We need the upper half of a ring that holds a 114 mm housing down on its support, on a vehicle that works in sea water. The housing's axis is the datum. A rubber sleeve 2 mm thick surrounds the housing and should be squeezed to 1.7 mm. The lower support is 12 mm thick along the axis. Its flat top lies 0.5 mm below the axis and reaches 90 mm to each side, with an M4 thread standing upright 78 mm out on each side. In the water the housing pulls upward with about 10 N; in rough handling allow 69 N on each ring. The clamp comes off at every service, with hand tools, from above. Ten are needed a year.

A half ring with two ears can be cut flat, so it is routed from 12 mm acetal plate, the thickness of its support. A laser won't do here: acetal this thick burns and gives off formaldehyde. A 6 mm cutter leaves a 3 mm radius where each ear meets the band, clear of the screw's head. The plastic needs no protection from sea water and is kind to the housing.

The inner radius is 57 + 1.7 = 58.7 mm, which gives the sleeve its squeeze. The ears start 0.5 mm above the axis and leave a 1 mm gap to the support, so the screws load the rubber first.

The band is 7 mm thick and the ears 10. Half of 69 N acts at each screw, 15.8 mm out from the middle of the band: 34.5 x 15.8 = 545 N mm. At the foot of the thinner band, with a modulus of 98 mm³, that is about 6 MPa. Each ear has one 4.5 mm hole, drilled from above at 78 mm.

CAD program (CadQuery, mm):

```python
"""Main clamp."""

import cadquery as cq

M4_CLEAR = 4.5
MAIN = dict(od=114)
CRADLE_T, LINER_T, LINER_SQUEEZE, CLAMP_GAP = 12, 2, 0.3, 1
CLAMP_W = 7
CLAMP_EAR_T = 10
MAIN_EAR = 90
MAIN_BOLT_X = 78
SIDES = (-1, 1)


def seat_radius(housing):
    return housing["od"] / 2 + LINER_T - LINER_SQUEEZE


def clamp_blank(housing, ear):
    ring = cq.Workplane("XY").circle(seat_radius(housing) + CLAMP_W).extrude(CRADLE_T)
    ears = cq.Workplane("XY").rect(2 * ear, 2 * CLAMP_EAR_T + CLAMP_GAP).extrude(CRADLE_T)
    seat = cq.Workplane("XY").circle(seat_radius(housing)).extrude(CRADLE_T)
    lower_half = (
        cq.Workplane("XY")
        .center(0, CLAMP_GAP / 2 - ear)
        .rect(3 * ear, 2 * ear)
        .extrude(CRADLE_T)
    )
    return ring.union(ears).cut(seat).cut(lower_half)


housing = MAIN
ear = MAIN_EAR
bolt_x = MAIN_BOLT_X

bolts = (
    cq.Workplane("XZ", origin=(0, 0, CRADLE_T / 2))
    .pushPoints([(s * bolt_x, 0) for s in SIDES])
    .circle(M4_CLEAR / 2)
    .extrude(-(CLAMP_EAR_T + CLAMP_GAP))
)

result = clamp_blank(housing, ear).cut(bolts)
```
